This is the fixed core of a drone's outrunner motor. Heights are from the face of the arm that it stands on.

Four M3 screws come up through the arm on a 19 mm circle, at 45 degrees to the arm, and reach 4 mm above its face. The wound stator has a 12 mm bore and is 7 mm high; its core must start at 7.5, and its coils hang 2.1 mm lower. The shaft has a 4 mm journal from 1.9 to 15, with a washer and screw head under its end, and runs in two 684 bearings (4 x 9 x 4). The three motor leads leave along the arm as a block 7.8 mm wide, from 10.4 to 15 mm off the axis and down to 0.8.

Thrust is 25 N upward, torque 0.3 N m, speed 21,500 rpm. Make 24,000 a year.

Bearings and stator must share one axis, so the base is a turned piece: a 25 mm disc, 4.5 thick, with a tube that rises to 15. 7075-T6 gives strong M3 threads in that thin disc.

The bearings sit as far apart as the journal allows, from 2 to 6 and from 11 to 15. The 2 mm below the lower one holds the washer and screw head. Its shoulder at 6 takes the thrust: inside the bearing's rounded edge, 25 N on 10 mm² is 2.5 MPa. The bearing seats are 9.02 mm and the tube is 11.96, which leaves play for retaining compound, so nothing is pressed across the balls.

A 14 mm collar lifts the stator to 7.5 and keeps the coils 0.9 mm off the disc. Four scallops of 5 mm radius are milled between the screws. They save weight, and the leads leave through the one that faces along the arm.

The part in build123d (millimetres):

```python
"""Motor base."""

import math
from build123d import *

ON_BASE = (Align.CENTER, Align.CENTER, Align.MIN)
MOTOR_PCD = 19  # 28 mm stator mounting standard: four M3 on a 19 mm circle
BASE_D, BASE_T, SCALLOP_R, SCALLOP_AT = 25, 4.5, 5, 12.5
TUBE_D, COLLAR_D, TUBE_TOP, TUBE_BORE = 12, 14, 15, 7.8
BEARING_OD = 9
BEARING_W = 4
BEARING_Z = (2, TUBE_TOP - BEARING_W)
BOND = 0.04  # play of a seat for retaining compound
BEARING_SEAT = BEARING_OD + BOND / 2
STATOR_Z = 7.5


def polar(r, angle):
    return r * math.cos(math.radians(angle)), r * math.sin(math.radians(angle))


MOTOR_HOLES = [polar(MOTOR_PCD / 2, 45 + 90 * k) for k in range(4)]


def turned(profile):
    """Revolves the points (diameter, z) into the part that is being built."""
    with BuildSketch(Plane.XZ) as section:
        Polygon(*[(d / 2, z) for d, z in profile], align=None)
    revolve(section.sketch, axis=Axis.Z)


low_seat, high_seat = BEARING_Z[0] + BEARING_W, BEARING_Z[1]
with BuildPart() as part:
    turned([(BEARING_SEAT + 0.6, 0), (BASE_D - 0.6, 0), (BASE_D, 0.3), (BASE_D, BASE_T), (COLLAR_D, BASE_T), (COLLAR_D, STATOR_Z), (TUBE_D - BOND, STATOR_Z),
            (TUBE_D - BOND, TUBE_TOP - 0.3), (TUBE_D - BOND - 0.6, TUBE_TOP), (BEARING_SEAT + 0.6, TUBE_TOP), (BEARING_SEAT, TUBE_TOP - 0.3), (BEARING_SEAT, high_seat),
            (TUBE_BORE, high_seat), (TUBE_BORE, low_seat), (BEARING_SEAT, low_seat), (BEARING_SEAT, 0.3)])
    with PolarLocations(SCALLOP_AT, 4):
        Cylinder(SCALLOP_R, BASE_T, align=ON_BASE, mode=Mode.SUBTRACT)
    with Locations(*MOTOR_HOLES):
        Hole(1.5)

result = part.part
```
